On each of two latch stems something must stop the stem hard at both ends of a quarter turn and tell a switch when the latch is shut. Heights count from the axis of a fixed M5 screw, which points at the stem from the front and ends 9 mm from its centre. The Ø9.96 stem has a Ø3 cross hole at that height, in line with the screw while the latch is open. Seen from above, both stems turn anticlockwise to shut. An inductive switch, 8 mm across with a range of 2 mm on steel, looks at the stem from 13 mm away, 10 mm up and square to the screw; it sits to the right of one stem and to the left of the other. The bore round the stem is 25 mm wide and free up to 17 mm. Stop torque is 8 Nm, in a dry housing, for two pieces a year.

Stop and signal share one sleeve, so the switch point can't drift from the stops. It is turned to Ø24, which leaves 0.5 mm in the 25 mm bore, and pinned to the stem.

The lower 8 mm has a quarter notch. Its two walls stand 2.55 mm past the centre lines, so the 5 mm screw meets one at each end of 90°. The screw overlaps the walls by 2.7 mm, of which its 0.6 mm chamfer leaves 2.1 mm to bear. At a mean radius of 10.7 mm, 8 Nm presses with about 750 N, so the material is 420 stainless.

The steel also suits the switch. The lobes pass it at 1 mm, while aluminium or brass would cut its 2 mm range to about 0.8 mm. Above the notch the sleeve is milled down to a Ø14 hub with two opposite lobes, 8 mm wide like the switch. They face it squarely only when the latch is shut, and with two of them the same piece serves both stems. The switch makes about 20° earlier, as a lobe's edge crosses its axis, so the signal alone doesn't prove that the stop is reached: the motor must run on until the notch meets the screw. A stem that jams on this last stretch still passes for shut, which misses the need. The lobes must be turned back by 15°, clockwise seen from above: their edge then crosses the axis only 4.5° before the stop and ends 0.9 mm past it. That covers little more than half of the switch, so whether it makes there must be tried on the first piece.

The model, in OpenSCAD:

```openscad
/* Latch vane, drawn with the latch open. Its notch meets the stop screw at both ends of the quarter turn. Above it, a lobe squarely faces the switch on either side only when the latch is shut. */

$fn = 96;
eps = 0.01;

LEAD_IN = 0.4;
STOP_Z = -22;
LATCH_SWITCH_Z = -12;
LOBE_W = 8;
STEM_D = 10;

top = LATCH_SWITCH_Z + 5 - STOP_Z;

// Rounds the outer corners of a profile.
module rounded(r) {
    offset(r = r) offset(delta = -r) children();
}

// A reamed hole down from the origin along +z, with a lead-in at its mouth.
module ream(d, depth) {
    lead = LEAD_IN * (d > 4 ? 1 : 0.5);
    cylinder(d = d, h = depth);
    cylinder(r1 = d / 2 + lead, r2 = d / 2, h = lead);
    translate([0, 0, -1]) cylinder(r = d / 2 + lead, h = 1);
}

module body() {
    rotate_extrude()
        polygon([
            [STEM_D / 2 + LEAD_IN, -4],
            [12, -4],
            [12, top],
            [STEM_D / 2, top],
            [STEM_D / 2, -4 + LEAD_IN]
        ]);
}

module waste() {
    rounded(2.2)
        difference() {
            square(40, center = true);
            circle(7);
            square([LOBE_W, 40 + 2 * eps], center = true);
        }
}

module notch() {
    rounded(1.6)
        difference() {
            translate([-20, -20]) square(20 + 2.55);
            circle(7.5);
        }
}

difference() {
    body();
    translate([0, 0, 4]) linear_extrude(top - 4 + eps) waste();
    translate([0, 0, -4 - eps]) linear_extrude(8 + eps) notch();
    translate([0, 12, 0]) rotate([90, 0, 0]) ream(3, 20);
}
```
